- Job: the bearing between a welding positioner's tilting cradle and a fixed steel pin, one at each side.
- Housing: a 30 mm bore through the cradle's cheek, 19 mm long, with a 40 mm spot face at its outer end.
- Pin: hardened, 24.85 mm, with a grease hole in its middle. It wants about 0.1 mm of play.
- Beyond the spot face, 3.5 mm away, stands the frame's boss, 38 mm across. The cradle must be located sideways between the two bosses, with about 0.5 mm of float each side.
- Load: 11 kN radially. Sideways there are only knocks.
- Motion: back and forth over 135 degrees at 4 degrees a second, many times a day.
- Surroundings: grinding dust and spatter; greased by hand, sometimes late.

Slow swinging under load, with grease that may come late, suits phosphor bronze on a hardened pin. The pin touches about 20 mm of the length, so the pressure is 11,000/(25 × 20) = 22 MPa, moderate for this metal at such a speed.

The seat is 30.05 mm, a press fit of 0.05 in the cheek. Pressing in closes the bore by about as much, so I turn it to 25.00 mm and end up near the 0.1 mm of play wanted.

A flange of 38 mm, as wide as the boss, takes the knocks from the side. At 3 mm thick it leaves 0.5 mm to the boss. The bush is 22 mm long in all, ending flush with the cheek's inner face. Seat, flange and bore are turned in one chucking, which keeps the flange square to the bore. Chamfers of 0.5 mm help both the pressing and the pin's entry.

The model, in CadQuery:

```python
"""Pivot bush."""

import cadquery as cq

PLATE = 20  # thickness of the cradle's cheek
BUSH_PRESS = 0.05
LEAD_IN = 0.5
PIN_D = 25
BOSS_D = 38
BUSH_D = 30
BUSH_FLANGE_T = 3
SPOT_FACE = 1


def half_section(points):
    """The (radius, z) outline of a turned piece."""
    return cq.Workplane("XZ").polyline(points).close()


BUSH_L = PLATE - SPOT_FACE

bore, seat, flange, top, e = PIN_D / 2, (BUSH_D + BUSH_PRESS) / 2, BOSS_D / 2, BUSH_L + BUSH_FLANGE_T, LEAD_IN
bush = half_section([(bore + e, 0), (seat - e, 0), (seat, e), (seat, BUSH_L), (flange, BUSH_L), (flange, top - 1), (flange - 1, top),
                     (bore + e, top), (bore, top - e), (bore, e)]).revolve(360, (0, 0, 0), (0, 1, 0))

result = bush
```
